A sewing station's table top sticks out 510 mm to the left of its steel frame. This part carries that wing from below.

- Datum: the left face of the frame's upper side rail, a 50 mm high steel box tube whose top is level with the underside of the table top. The part starts there and runs left.
- A pad presses finished work onto the wing with 40 N, up to 425 mm out. The wing itself weighs about 40 N.
- The part should not bend by more than 0.5 mm under these.
- A stacking tray rises beneath to 55 mm below the table top's underside. 25 mm must stay free there for fingers.
- People reach under the wing to take out the pile.
- Dry indoor room; 40 a year.

The tray leaves 55 mm and fingers need 25, so I have 30 mm of height. A 50 x 30 box tube with a 2 mm wall, laid flat, uses exactly that; upright, it would leave 5 mm. It is S235, sawn to 450 mm and welded to the side rail, then coated together with the frame.

The moment at the weld is 40 × 425 + 40 × 255 = 27 N m. With a section modulus of about 2,900 mm³ that makes 9 MPa, and the tube itself bends by less than 0.2 mm. So the height limit sets the section, not the strength.

The rail stops 60 mm short of the wing's edge. Its free end is where hands pass, so I break the edges there by 0.25 mm. The other end stays square for the weld.

The model, in FreeCAD:

```python
"""Wing rail. The origin is the middle of its welded end, on the side rail's left face; z runs left and x points up."""

import math
import FreeCAD as App
import Part
from FreeCAD import Vector

EDGE_BREAK = 0.25  # brushed on the cut edges of pieces that are too large to tumble
TUBE = 30
TUBE_WALL = 2
TUBE_R = 3
LOW = 50
WING_RAIL_L = 450


def break_edges(part, above=-math.inf, below=math.inf):
    """Chamfers the square edges that the part has so far, between two heights."""
    # the tube's lengthwise edges are tangent, so its square edges are the level ones
    edges = [
        e for e in part.Edges
        if abs(e.Vertexes[0].Z - e.Vertexes[-1].Z) < 1e-6 and above < e.CenterOfMass.z < below
    ]
    return part.makeChamfer(EDGE_BREAK, edges)


def rounded_bar(w, h, length, r):
    bar = Part.makeBox(w, h, length, Vector(-w / 2, -h / 2, 0))
    corners = [e for e in bar.Edges if abs(e.Vertexes[0].Z - e.Vertexes[-1].Z) > 1e-6]
    return bar.makeFillet(r, corners)


def box_tube(w, h, length, wall=TUBE_WALL, r=TUBE_R):
    outside = rounded_bar(w, h, length, r)
    inside = rounded_bar(w - 2 * wall, h - 2 * wall, length, r - wall)
    return outside.cut(inside)


part = box_tube(TUBE, LOW, WING_RAIL_L)  # laid flat, it leaves 25 for fingers over the raised tray
part = break_edges(part, above=WING_RAIL_L / 2)  # its free end

result = part
Part.show(result)
```
